A prosthetic foot has a main spring leaf that runs down from the ankle and forward to the toes. This part is the second spring: it hangs under that leaf and reaches back to take the heel strike.

Datum: the middle between its two fixing screws, on the main leaf's underside.
- Screws: M6, 9 mm to each side of the datum.
- The underside is flat from 57 mm behind the datum to the toes, and falls 12 degrees toward them.
- The heel rests on a pad in the foot shell, its middle 128 mm behind the datum and 10 mm below it, measured level.
- From 111 mm behind the datum, two ribs 32.8 mm apart flank the spring.
- Force at the pad: 1,600 N at every step, 2,670 N in a stumble.
- Closed in a rubber shell, sometimes damp.
- 3,000 a year.

The spring must bend at every step and survive a stumble, so it needs a high yield strength in little height. I cut it from 42CrMo4 plate, bend it, mill its taper, and harden it to a yield strength of about 1,300 MPa. Bare, it would rust in the damp shell, and cracks start from rust pits, so it is painted all over at the end.

The flat seat runs from 9 mm ahead of the screws to 39 mm behind them. From its rear edge the pad is 89 mm away. At 35 x 6.35 mm, 1,600 N x 89 mm over 235 mm³ make about 610 MPa, and a stumble about 1,010.

The yield strength covers both, but not millions of steps. Each step pulls the underside from 0 to 610 MPa and back. With a tensile strength of about 1,400 MPa, that wears the steel like 305 / (1 - 305 / 1,400) = 390 MPa in both directions. A clean machined surface bears about 440, a rolled and scaled skin only about 210. So the plate must be ground before it is cut, hardened under protective gas, and the leaf's underside shot-peened before it is painted.

One bend of 21 degrees, on a 40 mm radius, turns the leaf from the rising underside down to the pad. Behind it the thickness falls from 6.35 to 5.1, 3.6 and 2 mm as the moment falls, so the whole length works as a spring.

The 35 mm width leaves 5.2 mm beside each 6.6 mm hole. It narrows to 30 mm at the tip, to pass between the ribs.

CAD program (FreeCAD, mm):

```python
"""Heel leaf, as it lies in the foot.

x points backward and z up, from the ground under the ankle. The brief's datum is at x = -88.6, z = 16.2.
"""

import math
import FreeCAD as App
import Part
from FreeCAD import Vector

LEAF_X = 9.5
LEAF_THICK = 7.94
LEAF_CORNER = 4
LEAF_BEND = (90.1, 55.5, 78)
HEEL_THICK, HEEL_WIDTH, HEEL_SEAT, HEEL_BEND, HEEL_LENGTH, HEEL_TIP = 6.35, 35, (18, 66), (40, 21), 81, 30
HEEL_TAPER = [(2, HEEL_THICK), (18, 5.1), (52, 3.6), (HEEL_LENGTH, 2)]
HEEL_SCREWS, HEEL_HOLE = (57, 9), 6.6  # along the toe, across
SIDES = (-1, 1)


def place(x, y, z, angle=0):
    """A placement at that point, turned about y."""
    return App.Placement(Vector(x, y, z), App.Rotation(Vector(0, 1, 0), angle))


def rounded(corners):
    """A face through the corners; a third number is the corner's radius."""
    points = [Vector(c[0], c[1], 0) for c in corners]
    arcs, ends = [], []
    for i, corner in enumerate(corners):
        c = points[i]
        if len(corner) == 2:
            arcs.append(None)
            ends.append((c, c))
            continue
        r = corner[2]
        u = (points[i - 1] - c).normalize()
        v = (points[(i + 1) % len(points)] - c).normalize()
        half_angle = u.getAngle(v) / 2
        reach = r / math.tan(half_angle)
        start, end = c + u * reach, c + v * reach
        middle = c + (u + v).normalize() * (r / math.sin(half_angle) - r)
        arcs.append(Part.Arc(start, middle, end).toShape())
        ends.append((start, end))
    edges = []
    for i, arc in enumerate(arcs):
        edges.append(Part.LineSegment(ends[i - 1][1], ends[i][0]).toShape())
        if arc:
            edges.append(arc)
    return Part.Face(Part.Wire(edges))


def strip_bend(width, radius, thick, angle):
    """A bend that starts on a strip's underside at the origin, runs along x and curves down."""
    y = width / 2
    section = Part.Face(Part.makePolygon([
        Vector(0, -y, 0), Vector(0, y, 0), Vector(0, y, thick), Vector(0, -y, thick), Vector(0, -y, 0)]))
    return section.revolve(Vector(0, 0, -radius), Vector(0, 1, 0), angle)


TOE = place(LEAF_X - LEAF_BEND[1], 0, LEAF_BEND[0], LEAF_BEND[2] - 90) * place(0, 0, -LEAF_BEND[1] - LEAF_THICK)
HEEL = TOE * place(-HEEL_SEAT[0], 0, -HEEL_THICK - HEEL_BEND[0], HEEL_BEND[1]) * place(0, 0, HEEL_BEND[0])


def leaf_taper(taper):
    """The cutter that thins a leaf from above."""
    (start, thick), (end, _) = taper[0], taper[-1]
    points = [Vector(s, -30, t) for s, t in [*taper, (end, thick + 1), (start, thick + 1)]]
    return Part.Face(Part.makePolygon(points + points[:1])).extrude(Vector(0, 60, 0))


def heel_outline():
    half, tip = HEEL_WIDTH / 2, HEEL_TIP / 2
    return [(0, -half), (14, -half, 60), (HEEL_LENGTH, -tip, 10), (HEEL_LENGTH, tip, 10), (14, half, 60), (0, half)]


(rear, front), half, under = HEEL_SEAT, HEEL_WIDTH / 2, TOE * place(0, 0, -HEEL_THICK)
up = Vector(0, 0, HEEL_THICK)

heel = rounded(heel_outline()).extrude(up).cut(leaf_taper(HEEL_TAPER))
heel = heel.transformed(HEEL.toMatrix())

bend = strip_bend(HEEL_WIDTH, HEEL_BEND[0], HEEL_THICK, HEEL_BEND[1])
bend = bend.transformed((under * place(-rear, 0, 0)).toMatrix())

seat = rounded([(-rear, -half), (-rear, half), (-front, half, 2 * LEAF_CORNER), (-front, -half, 2 * LEAF_CORNER)]).extrude(up)
for side in SIDES:
    seat = seat.cut(Part.makeCylinder(HEEL_HOLE / 2, HEEL_THICK + 2, Vector(-HEEL_SCREWS[0], side * HEEL_SCREWS[1], -1)))
seat = seat.transformed(under.toMatrix())

result = heel.multiFuse([bend, seat]).removeSplitter()
Part.show(result)
```
